- Presses a small battery down in its open cradle under a toy drone, so that it neither rattles nor creeps. A separate catch stops it from sliding out.
- Datum: the battery's flat top face. The battery is 17 mm wide, weighs 7 g and has 1.5 mm edge radii.
- Seat above it: 4.4 mm long in the sliding direction and 15 mm wide. Its middle is 2.6 mm above the datum. It leans by 16° and is higher on the side where the battery enters.
- The battery slides in and out by hand at every charge, always from that side, and must not drag the part out of place.
- Dry rooms, 5 to 35 °C.
- 100,000 a year.

Repeated sliding under pressure calls for a foam that springs back and does not crumble. EVA does both, and a steel-rule die cuts it from sheet.

The pad is 4 x 14 mm, a little smaller than its seat, so it can be placed by hand. Its corners have 1 mm radii. Adhesive on one face holds it to the seat.

The thickness of 3 mm follows from the leaning seat. On the entry side the pad's edge hangs 0.25 mm above the battery, so the battery passes under it. Over the pad's 4 mm the lean drops 4 x sin 16° = 1.1 mm, so the far edge is squeezed by 0.85 mm and gives the grip.

A level pad with the same squeeze would meet the steep part of the battery's rounded edge, 0.85 mm deep, and could be peeled off its seat.

CAD program (OpenSCAD, mm):

```openscad
// Cell pad. Its origin is the middle of the glued face, which lies on the seat; z points toward the battery.

$fn = 96;

foam_r = 1;
cell_pad = [4, 14, 3];

module pad(long, wide, thick) {
    linear_extrude(thick)
        offset(r = foam_r)
            square([long - 2 * foam_r, wide - 2 * foam_r], center = true);
}

pad(cell_pad[0], cell_pad[1], cell_pad[2]);
```
